The ground steel rail of a small ball-screw slide stands open to knocks and dirt along both walls. Each wall needs a cover, the same piece turned round for the other side. That makes 400 a year. Heights are from the screw's axis, widths from the rail's middle plane.

- Rail: 103 mm long, side at 25 mm, top edge at +5 mm, channel wall at 16.5 mm.
- Threads: two M2, 5 mm deep, in the top edge at 21 mm, 70 mm apart and centred on the length.
- Moving carriage: above the rail it reaches 16.5 mm from the middle; a ram bolted to it passes over the rail at +9.5 mm.
- End housings stand against both ends of the rail.
- A groove and a ground datum edge on the rail's side, below −9 mm, stay uncovered.
- Room air; no load but handling.

The section is the same from end to end, so I saw it from an extruded 6063-T6 profile, drill two holes in a jig and anodise it black. A year's 400 pieces use about 41 m of profile. The die and the jig are the only special tools, and they save milling a long thin angle.

The top is 2 mm thick and ends at +7 mm, 2.5 mm under the passing ram. Its inner edge is at 17.5 mm, 1 mm clear of the carriage. The outer wall is 2.7 mm thick and stands 0.3 mm off the rail, so only the top edge locates the cover and a wavy extrusion still sits flat. It stops at −7.5 mm, above the datum edge.

The length is 101.5 mm, which leaves 0.75 mm at each housing for the saw's tolerance. The M2 screws are countersunk flush.

The model, in FreeCAD:

```python
"""Side cover."""

import FreeCAD as App
import Part
from FreeCAD import Vector

Z = Vector(0, 0, 1)

RAIL_W = 50
RAIL_TOP = 5
COVER_BOLTS, COVER_BOLT_Y = (-35, 35), 21
SIDE_COVER_L, SIDE_COVER_T, SIDE_COVER_Y, SIDE_COVER_LOW, SIDE_COVER_SHOULDER = 101.5, 2, (17.5, 28), -7.5, 4.5
SIDE_COVER = [(-SIDE_COVER_Y[0], RAIL_TOP), (-SIDE_COVER_Y[0], RAIL_TOP + SIDE_COVER_T), (-SIDE_COVER_Y[1] + 2.5, RAIL_TOP + SIDE_COVER_T),
              (-SIDE_COVER_Y[1], SIDE_COVER_SHOULDER), (-SIDE_COVER_Y[1], SIDE_COVER_LOW), (-RAIL_W / 2 - 0.3, SIDE_COVER_LOW), (-RAIL_W / 2 - 0.3, RAIL_TOP)]
SIDE_COVER_HOLES = [Vector(x, -COVER_BOLT_Y, RAIL_TOP + SIDE_COVER_T) for x in COVER_BOLTS]


def drill(shape, at, d, depth, countersink):
    """Countersunk through holes, down from their mouths."""
    for mouth in at:
        shape = shape.cut(Part.makeCylinder(d / 2, depth + 1, mouth, -Z))
        shape = shape.cut(Part.makeCone(countersink / 2, d / 2, (countersink - d) / 2, mouth, -Z))
    return shape


corners = [Vector(-SIDE_COVER_L / 2, y, z) for y, z in SIDE_COVER]
p = Part.Face(Part.makePolygon(corners + corners[:1])).extrude(Vector(SIDE_COVER_L, 0, 0))
p = drill(p, SIDE_COVER_HOLES, 2.2, SIDE_COVER_T, countersink=4.5)

result = p
Part.show(result)
```
